We need a lid for the rear box of a robot arm's base. A fitter takes it off to reach the belt of the first joint and its clamp screws. Measured from the joint's vertical axis, the opening runs from 123 to 207 mm behind it and 70 mm to each side. The milled face round it runs from 116.5 to 217 mm, and 89 mm to each side. At its front edge a wall rises 14 mm. Four M4 threads lie 122 and 203 mm behind the axis, 78 mm to each side. The lid carries no load beyond a hand leaning on it. It works indoors, must meet IP40, and gets oily fingers and the odd scratch. 600 a year.

The face is flat and the lid only has to close an opening, so a flat plate does. I laser-cut it from 2 mm stainless 304. It needs no tool at 600 a year, and no paint that a fitter could scratch. 2 mm stays flat between screws 81 and 156 mm apart without a folded edge.

The plate is 97.5 by 168 mm with 3 mm corners. Its front edge lies 1 mm off the wall, so it drops in without scraping. It stops 2 mm short of the box's rear edge and 5 mm short of the sides, where a proud edge would catch sleeves. It still overlaps the opening by at least 5.5 mm all round. The four holes are 4.5 mm, which takes up the scatter of the tapped holes.

The model, in FreeCAD:

```python
"""Base top cover."""

import FreeCAD as App
import Part
from FreeCAD import Vector

SHEET = 2
CLEARANCE = {4: 4.5}
BOX_REAR = 217
BOX_STEP = 115
TOP_COVER_BOLTS = [(x, y) for x in (122, 203) for y in (-78, 78)]


def rect(x0, x1, y0, y1, thickness, r=3):
    """A plate with rounded corners."""
    box = Part.makeBox(x1 - x0, y1 - y0, thickness, Vector(x0, y0, 0))
    uprights = [e for e in box.Edges if abs(e.CenterOfMass.z - thickness / 2) < 0.01]
    return box.makeFillet(r, uprights)


def screw_holes(bolts, d, thickness):
    return [Part.makeCylinder(CLEARANCE[d] / 2, thickness + 2, Vector(x, y, -1)) for x, y in bolts]


plate = rect(BOX_STEP + 2.5, BOX_REAR - 2, -84, 84, SHEET)
result = plate.cut(screw_holes(TOP_COVER_BOLTS, 4, SHEET))
Part.show(result)
```
